Handle for a quarter-turn drinking-water valve. Measure along the valve's axis from the handle's inner face, outward positive.
- The tap's round boss, 27 mm across, ends 0.3 mm behind that face and should run on into the handle.
- Torque arrives through a five-sided plastic insert, from -1.3 to 11 mm: 5.6 mm from axis to flat at the inner end, tapering 1 degree, corners of 2 mm radius.
- The valve's stem continues as a plain 7 mm tip to 17 mm. It has a 2 mm wide waist at 14 mm for an M3 cone-point screw, which holds the handle on and must not show from above when the handle is upright.
- 25 N from a finger must give at least 1.3 N m.
- Must survive 100 N at its end against the valve's stops.
- Wet hands, daily cleaning. Yearly need: 50,000.

1.3 N m at 25 N needs at least 52 mm of lever. I take 60.5 mm, which gives 1.5 N m.

The handle is a zinc die casting, nickel finished, drawn along the hub so that the five-sided socket and the 7.05 mm seat for the stem's tip are both cast in. The socket has 0.06 mm of play on the insert.

The hub starts at the boss's 27 mm and is 19.5 mm long. Solid, it would be a heavy lump beside a thin blade, so it is cored round a 15.6 mm nave, leaving a 1.3 mm outer wall at the mouth. One 6 mm rib stays between nave and wall, opposite the blade, to take the M3 screw, which is therefore underneath when the handle is upright.

The blade is 5.7 mm thick and 16.5 mm wide, and flush with the hub's outer face. With 100 N at the end, its root sees 100 x 47 / 259, about 18 MPa. A 10 mm blend joins it to the hub.

The part in FreeCAD (millimetres):

```python
"""Lever."""

import math
import FreeCAD as App
import Part
from FreeCAD import Vector

WALL, DRAFT, EDGE_R = 2, 1, 0.5  # die castings
BOSS_D = 27
SEAM, HUB_L, HUB_DRAFT, HUB_R = 0.3, 19.5, 0.7, 2
LEVER_L, BLADE_T, BLADE_W, BLADE_R, BLADE_BLEND = 60.5, 5.7, 16.5, 2.3, 10
BLADE_ROOT = [(4, 5.7, 22.5, 6.5), (12, 5.7, 19, 4.2), (20, 5.7, 17, 2.7)]  # radius, thickness, width, corner
HUB_WALL, NAVE_D, NAVE_FROM, RIB_W = 1.3, 15.6, 3, 6
SOCKET_D, SOCKET_DEEP, LEVER_SCREW_AT = 7.05, 17, 14  # cast seat for the stem's tip; its screw comes from below
INSERT_FACES = 5
INSERT_R = 5.6
INSERT_CORNER = 2
INSERT_FROM = -1.3
INSERT_TO = 11
SPLINE_PLAY = 0.06
GRUB_D = 3
SLOPE = math.tan(math.radians(DRAFT))


def rounded_polygon(corners, radius):
    """A closed wire through the corners, each rounded to the radius"""
    arcs = []
    for k, corner in enumerate(corners):
        back = (corners[k - 1] - corner).normalize()
        ahead = (corners[(k + 1) % len(corners)] - corner).normalize()
        inward = (back + ahead).normalize()
        half = back.getAngle(ahead) / 2
        reach = radius / math.tan(half)
        arcs.append((
            corner + back * reach,
            corner + inward * (radius / math.sin(half) - radius),
            corner + ahead * reach,
        ))
    edges = []
    for k, (start, middle, end) in enumerate(arcs):
        edges.append(Part.LineSegment(arcs[k - 1][2], start).toShape())
        edges.append(Part.Arc(start, middle, end).toShape())
    return Part.Wire(edges)


def insert_outside(play=0.0):
    plans = []
    for at in (INSERT_FROM, INSERT_TO + play):
        flat = INSERT_R + play - (at - INSERT_FROM) * SLOPE
        r = flat / math.cos(math.pi / INSERT_FACES)
        angles = [math.pi + 2 * math.pi * k / INSERT_FACES for k in range(INSERT_FACES)]
        corners = [Vector(r * math.cos(a), r * math.sin(a), at) for a in angles]
        plans.append(rounded_polygon(corners, INSERT_CORNER))
    outside = Part.makeLoft(plans, True, False, False, 8)
    top = [e for e in outside.Edges if e.CenterOfMass.z > INSERT_TO + play - 0.01]
    return outside.makeFillet(EDGE_R, top)


def lever_pocket():
    """The hub is cored round the nave, but for a rib that takes the set screw"""
    r, deep, slope = BOSS_D / 2 - HUB_WALL, HUB_L - WALL, 1.5 * SLOPE
    rib = Part.Face(Part.makePolygon([
        Vector(0, -RIB_W / 2, NAVE_FROM),
        Vector(0, RIB_W / 2, NAVE_FROM),
        Vector(0, RIB_W / 2 + deep * slope, HUB_L),
        Vector(0, -RIB_W / 2 - deep * slope, HUB_L),
        Vector(0, -RIB_W / 2, NAVE_FROM),
    ])).extrude(Vector(-BOSS_D, 0, 0))
    # drawn on the rib's side, so that the rib takes away the seam of the nave
    profile = Part.Face(Part.makePolygon([
        Vector(0, 0, 0),
        Vector(-r, 0, 0),
        Vector(-r + deep * slope, 0, deep),
        Vector(-NAVE_D / 2 - (deep - NAVE_FROM) * slope, 0, deep),
        Vector(-NAVE_D / 2, 0, NAVE_FROM),
        Vector(0, 0, NAVE_FROM),
        Vector(0, 0, 0),
    ]))
    pocket = profile.revolve(Vector(0, 0, 0), Vector(0, 0, 1), 360).cut(rib).removeSplitter()
    edges = [e for e in pocket.Edges if e.CenterOfMass.z > NAVE_FROM + 1]
    return pocket.makeFillet(EDGE_R, edges)


def lever_casting():
    """The hub lies along z and the blade along x; both run on past the outer face and are cut there."""
    blade = [(28 + k * (LEVER_L - 28) / 4, BLADE_T, BLADE_W, BLADE_R) for k in range(5)]
    grow = math.tan(math.radians(HUB_DRAFT))
    sections = [
        rounded_polygon(
            [
                Vector(radius, -wide / 2, HUB_L - thick),
                Vector(radius, wide / 2, HUB_L - thick),
                Vector(radius, wide / 2, HUB_L + BLADE_W),
                Vector(radius, -wide / 2, HUB_L + BLADE_W),
            ],
            corner,
        )
        for radius, thick, wide, corner in BLADE_ROOT + blade
    ]
    hub = Part.makeCone(
        BOSS_D / 2 - HUB_L * grow,
        BOSS_D / 2 + 3 * HUB_L * grow,
        4 * HUB_L,
        Vector(0, 0, -HUB_L),
        Vector(0, 0, 1),
    )
    hub.rotate(Vector(0, 0, 0), Vector(0, 0, 1), 180)
    socket = Part.makeCone(SOCKET_D / 2 + SOCKET_DEEP * SLOPE, SOCKET_D / 2, SOCKET_DEEP)
    body = Part.makeLoft(sections, True, False, False, 8).fuse(hub)
    # the seam between blade and hub
    seam = [e for e in body.Edges if 5 < e.CenterOfMass.x < 20]
    body = body.makeFillet(BLADE_BLEND, seam)
    body = body.common(
        Part.makeBox(4 * LEVER_L, 4 * LEVER_L, HUB_L, Vector(-2 * LEVER_L, -2 * LEVER_L, 0))
    )
    outer = [
        e for e in body.Edges
        if e.CenterOfMass.z > HUB_L - 0.01 and e.CenterOfMass.x < LEVER_L - 0.01
    ]
    body = body.makeFillet(HUB_R, outer)
    tip = [e for e in body.Edges if e.CenterOfMass.x > LEVER_L - 0.01]
    body = body.makeFillet(EDGE_R, tip)
    rim = [e for e in body.Edges if e.CenterOfMass.z < 0.01]
    body = body.makeChamfer(SEAM / 2, rim)
    return body.cut(lever_pocket()).cut(insert_outside(SPLINE_PLAY)).cut(socket)


screw_hole = Part.makeCylinder(
    GRUB_D / 2, BOSS_D, Vector(0, 0, LEVER_SCREW_AT), Vector(-1, 0, 0)
)

result = lever_casting().cut(screw_hole)
Part.show(result)
```
